Please design the base beam of one side frame of a hand-pushed nursery trimmer. It joins two wheels, a lifting column and a push handle. Measure from the column's middle, positive toward the handle.

- Column foot, on top: 244 × 56 mm, M8 bolts at ±105.
- Castor plates, underneath: 122 × 94 mm, centred at −443 and +464.
- Handle, on top: M8 studs at 430 and 500.
- Every bolt and stud passes through its own 12 mm steel tube, which spans the beam.
- A 4 mm cable comes down the handle at 465 and must leave upward at 27, in push-in grommets for 10 mm holes. The feet of handle and column have 16 mm holes there to let it through.
- Separate 1.5 mm caps close the ends.

The worst load is a 150 N push, 652 mm above the handle's foot. It lives outdoors, in wet soil and fertiliser. We need 150 a year.

The push puts 150 × 0.652 = 98 N m into the beam at the handle. I use 60 × 40 × 1.2 mm rectangular tube in S235, laid flat so that the 56 mm column foot lies within its width. At a stud hole, with both walls drilled, the section modulus is about 2,590 mm³, so the stress is 38 N/mm². The thin wall is enough, because the 12 mm tubes take the bolt clamping.

The tube is sawn to 1,037 mm, from −513.5 to 523.5. With its caps it runs the full length of both castor plates. Four 12.2 mm holes go through both walls at ±105, 430 and 500, leaving 0.1 mm round each tube for welding. Two 10 mm holes, at 27 and 465, pierce the top wall only, so the cable runs inside, out of the dirt, and the underside stays closed there. Without a drain, rain that creeps in round the cable at 27 would stay inside and rust the 1.2 mm wall. So two 6 mm holes go through the bottom wall only, at −370 and 390, 9 and 10 mm clear of the castor plates. Saw and drill do it all, then it is welded up and coated.

The model, in OpenSCAD:

```openscad
// Near rail.

$fn = 96;

RAIL_FRONT = -515;
RAIL_REAR = 525;
RAIL_W = 60;
RAIL_H = 40;
RAIL_WALL = 1.2;
RAIL_R = 3;
CAP_T = 1.5;
CRUSH_D = 12;
LEAD_HOLE = 10;
LEAD_EXITS = [[27, 0], [345, -19]];
RAIL_DRAIN_D = 6;
RAIL_DRAINS = [[-370, 0], [390, 0]];  // just clear of the castor plates
HANDLE_X = 465;
HANDLE_STUDS = 70;
FOOT_BOLTS = 210;
eps = 1;

module rounded_rectangle(w, h, r) {
    offset(r = r)
        square([w - 2 * r, h - 2 * r], center = true);
}

module tube(w, h, wall, r) {
    difference() {
        rounded_rectangle(w, h, r);
        rounded_rectangle(w - 2 * wall, h - 2 * wall, r - wall);
    }
}

// A base rail, with a pair of holes for crush tubes at each [middle, spacing],
// two in its top for the handle's cable, and two drains in its bottom.
module base_rail(lead_exit, bolted) {
    difference() {
        translate([RAIL_FRONT + CAP_T, 0, 0])
            rotate([90, 0, 90])
                linear_extrude(height = RAIL_REAR - RAIL_FRONT - 2 * CAP_T)
                    tube(RAIL_W, RAIL_H, RAIL_WALL, RAIL_R);

        // the handle's studs rise from the castor's plate
        for (b = concat(bolted, [[HANDLE_X, HANDLE_STUDS]]), side = [-1, 1])
            translate([b[0] + side * b[1] / 2, 0, 0])
                cylinder(h = RAIL_H + 2 * eps, r = CRUSH_D / 2 + 0.1, center = true);

        for (p = [[HANDLE_X, 0], lead_exit])
            translate(p)
                cylinder(h = RAIL_H, d = LEAD_HOLE);

        // through the bottom wall only
        for (p = RAIL_DRAINS)
            translate([p[0], p[1], -RAIL_H])
                cylinder(h = RAIL_H, d = RAIL_DRAIN_D);
    }
}

base_rail(LEAD_EXITS[0], [[0, FOOT_BOLTS]]);
```
